A vacuum pump's casing ends at the bottom in a flange that bolts to the base, and that flange is your part. Heights are from the base's joint face.

The casing rests on the stator stack inside it, and the stack's height may be off by 0.5 mm. The flange must therefore start at +1 and never touch the base. Sealing is on the base's spigot, Ø329.9, which carries a 4 mm O-ring in a Ø324 groove from +8 to +13. Before assembly the ring stands out to Ø332.

The base has twelve M10 threads on Ø368, the first at 15°. The screws have washers of Ø18.4. Above, the flange joins for good to a stainless steel shell of Ø330 by Ø346 whose lower end is at +33.

A rotor jam sends 35 kN m through the screws, or 15.9 kN of shear on each. The gas inside is corrosive. Quantity: 400 a year.

The flange has to seal without resting on the base, so its bore does the sealing. At Ø330 it squeezes the O-ring from 4 to 3 mm. The mouth opens to Ø332.4 over 3 mm, just wider than the free ring, so the casing slides over it without cutting it.

I turn it from a 304L ring, which welds well to the shell and resists the gas. A 16 mm neck above the flange puts the weld groove 16 mm above the O-ring's band, and the bore is finish-turned after welding. The neck's end is bevelled toward the bore for a weld from inside.

The flange is 16 mm thick and Ø392. In a jam each screw presses on its hole with 15,900 / (10 x 16) = 99 MPa, below the yield of 304L. The fillet at the neck is only 1.5 mm, so it ends at Ø349 and the washers lie flat beside it.

CAD program (OpenSCAD, mm):

```openscad
// Casing flange. z = 0 is its underside, 1 mm above the base's joint face.

$fn = 360;

SHELL_R = 173;
SHELL_IN = 165;
// V grooves, filled from inside
WELD_NECK = 16;
WELD_BEVEL = 4;
WELD_ROOT = 2;
JOINT_R = 196;
JOINT_T = 16;
JOINT_CIRCLE = 368;
JOINT_SCREWS = 12;
HOLE_START = 15;
HOLE_D = 11;
NECK_FILLET = 1.5;

eps = 0.01;

// Points of an arc about the centre c, from angle a to angle b
function arc(c, r, a, b, steps = 16) =
    [for (i = [0:steps]) let (t = a + (b - a) * i / steps) c + r * [cos(t), sin(t)]];

// A wall's end, bevelled for a butt weld from inside; way points into the wall
function seam(z, way) =
    [[SHELL_R, z], [SHELL_R - WELD_ROOT, z], [SHELL_IN, z + way * WELD_BEVEL]];

// Revolves an outline of (radius, z) about z.
module turned(points) {
    rotate_extrude() polygon(points);
}

// Holes on a circle of diameter circle_d that run down from z.
module drill(circle_d, n, z, start, d, depth) {
    for (k = [0:n - 1])
        rotate([0, 0, start + k * 360 / n])
            translate([circle_d / 2, 0, z - depth - eps])
                cylinder(d = d, h = depth + 2 * eps, $fn = 96);
}

difference() {
    turned(concat(
        [[SHELL_IN, 3], [SHELL_IN + 1.2, 0], [JOINT_R - 0.5, 0], [JOINT_R, 0.5],
         [JOINT_R, JOINT_T - 1], [JOINT_R - 1, JOINT_T]],
        arc([SHELL_R + NECK_FILLET, JOINT_T + NECK_FILLET], NECK_FILLET, 270, 180),
        seam(JOINT_T + WELD_NECK, -1)
    ));
    drill(JOINT_CIRCLE, JOINT_SCREWS, JOINT_T, HOLE_START, HOLE_D, JOINT_T);
}
```
